Inside an incubator's rear air duct, a 250 W tubular heater must be carried clear of the chamber wall, which has foam behind it. This part holds the heater and shades the wall from its 220 °C surface.

Datum: the wall's face, its centre line, and the lower pair of fixing points.
- Fixing points: M4 rivet nuts at x ±181, heights 0 and 340.
- Heater, 0.33 kg: tapping screws 3.5 mm at x ±108, heights 40 and 170. Its 8 mm tube runs 14 mm in front of its mounting face, from height -14 to 282, within x ±95.
- Thermal cut-out: the same screws at x ±12, height 335.
- Earth stud: 4 mm hole at x 145, height 345.
- Duct: x ±199, heights -65 to 430; its front panel is 64 mm from the wall. Air flows down and must pass on both sides of the heater.

Moist air, ethanol vapour. 400 a year.

The job is a heat screen that is also a bracket, so I fold one 1 mm sheet of 304 into a hat. It stands moist air and the heater's temperature without a coating. Laser and press brake make it without a dedicated tool.

The face stands 27 mm off the wall, with 26 mm of air behind it, open at top and bottom. The heater's tube then has 10 mm of air behind it and 19 mm to the duct's front panel.

The face is 340 wide and 420 mm high, from -40 to 380. It reaches past the heater on every side and has room for the cut-out above it, where heat collects if the air stops.

Flanges 21 mm wide carry 5 mm holes, so the M4 screws have half a millimetre all round to find their nuts. Heater and cut-out screws cut their own thread in 2.7 mm pilots.

CAD program (CadQuery, mm):

```python
"""Heater shield.

Drawn in the cabinet's place: x = 0 is the centre line, y runs rearward from the cabinet's front, z up from the floor.
The brief's datum, the wall's face at the lower pair of fixing points, lies at y = 495, z = 1190.
"""

import cadquery as cq

GAUGE = 1
PILOT = 2.7
PASS = 4.5
WALL_Y = 495
HAT_FLANGE = 21
CARRIER_X = 170
COIL_Y = 473
COIL_D = 8
CARRIER_Y = COIL_Y - COIL_D / 2 - GAUGE
WARM_Z = (1150, 1570)
HEATER_Z = 1180
STRAP_X, STRAP_Z = 108, (50, 180)
CUTOUT_Z, CUTOUT_PITCH, DUCT_EARTH = 1525, 24, (145, 1535)
HEATER_SCREWS = [(s * STRAP_X, HEATER_Z + z) for s in (-1, 1) for z in STRAP_Z]
CUTOUT_SCREWS = [(s * CUTOUT_PITCH / 2, CUTOUT_Z) for s in (-1, 1)]
HAT_SCREWS = [(s * (CARRIER_X + 11), z) for s in (-1, 1) for z in (WARM_Z[0] + 40, WARM_Z[1] - 40)]


def hat(half, y, span, t):
    """A panel that stands off the chamber's rear wall on two screwed flanges."""
    # Sheet with square bends of inside radius t
    return (
        cq.Workplane("XY", origin=(0, 0, span[0]))
        .moveTo(-half - HAT_FLANGE, WALL_Y - t)
        .lineTo(-half - t, WALL_Y - t)
        .tangentArcPoint((-half, WALL_Y - 2 * t), relative=False)
        .lineTo(-half, y + 2 * t)
        .tangentArcPoint((-half + 2 * t, y), relative=False)
        .lineTo(0, y)
        .lineTo(0, y + t)
        .lineTo(-half + 2 * t, y + t)
        .tangentArcPoint((-half + t, y + 2 * t), relative=False)
        .lineTo(-half + t, WALL_Y - 2 * t)
        .tangentArcPoint((-half - t, WALL_Y), relative=False)
        .lineTo(-half - HAT_FLANGE, WALL_Y)
        .close()
        .extrude(span[1] - span[0])
        .mirror("YZ", union=True)
    )


shield = (
    hat(CARRIER_X, CARRIER_Y, WARM_Z, GAUGE)
    .copyWorkplane(cq.Workplane("XZ", origin=(0, CARRIER_Y, 0)))
    .pushPoints(HAT_SCREWS)
    .hole(PASS + 0.5)
    .pushPoints(HEATER_SCREWS + CUTOUT_SCREWS)
    .hole(PILOT)
    .pushPoints([DUCT_EARTH])
    .hole(4)
)

result = shield
```
